Design the first gear of a small leg drive in a toy. It sits on a motor and turns a worm wheel, and the leg must stay put when the current is off.

- Motor: 12,000 rpm, up to 2.4 mN m. Its 2 mm steel shaft stands 9.5 mm out of the face, and a bearing boss covers the first 1.6 mm.
- Worm wheel: PA6, 20 straight teeth, module 0.5, 20° pressure angle, 3.2 mm wide. Its axis crosses the shaft's at 90°, 8 mm away, and lies 7.4 mm in front of the motor's face.
- The wheel turns at 600 rpm when the motor runs at 12,000.
- Forcing the leg puts up to 4.2 N along the shaft.
- Greased, in a closed case.
- 200,000 a year.

A drop from 12,000 to 600 rpm on 20 teeth means a single start. The wheel's pitch radius is 5 mm, which leaves 3 mm for the worm. With a lead of π x 0.5 = 1.57 mm on a 6 mm pitch diameter, the lead angle is 4.8°, so the wheel cannot turn the worm back while friction stays above about 0.08.

Acetal runs well against the PA6 wheel. The worm is moulded in a mould split along its axis, with a pin for the bore.

It is 9 mm long and starts 2.2 mm from the motor's face, clear of the bearing boss, so 7.3 mm of shaft is gripped. The bore is 1.95 mm, a 0.05 mm press fit. From the bore to the thread's root there is 1.4 mm of wall. Both ends are chamfered down past the thread's root, which leaves no thin thread ends, and the full thread still reaches well past the contact on both sides of the wheel's axis.

The model, in CadQuery:

```python
"""Worm. Its first face is at z = 0, which lies 2.2 mm in front of the motor's face, and z runs along the shaft, away from the motor."""

import math
import cadquery as cq

MODULE = 0.5
PIN_D = 2
TIGHT = 0.05
WORM_D = 6
WORM_LENGTH = 9
LEAD = math.pi * MODULE


def worm(length, shaft_d):
    """One start, right-handed; a groove lies on +x at its first face."""
    root, crest, flank = WORM_D / 2 - 1.2 * MODULE, WORM_D / 2 + MODULE, math.tan(math.radians(20))
    width = lambda r: LEAD / 4 + 0.01 + (r - WORM_D / 2) * flank
    shape = [(r, s * width(r)) for r, s in ((root, -1), (crest + 0.1, -1), (crest + 0.1, 1), (root, 1))]
    helix = cq.Workplane(obj=cq.Wire.makeHelix(LEAD, LEAD, WORM_D / 2))
    groove = cq.Workplane("XZ").polyline(shape).close().sweep(helix, isFrenet=True, clean=False).val()
    part = (
        cq.Workplane("XY")
        .circle(crest)
        .extrude(length)
        .rotate((0, 0, 0), (0, 0, 1), 100)
        .edges("%CIRCLE")
        .chamfer(crest - root + 0.1)
    )
    for k in range(-1, math.ceil(length / LEAD) + 1):
        part = part.cut(groove.moved(cq.Location((0, 0, k * LEAD))))
    bore = cq.Workplane("XY", origin=(0, 0, -1)).circle((shaft_d - TIGHT) / 2).extrude(length + 2)
    return part.cut(bore)


result = worm(WORM_LENGTH, PIN_D)
```
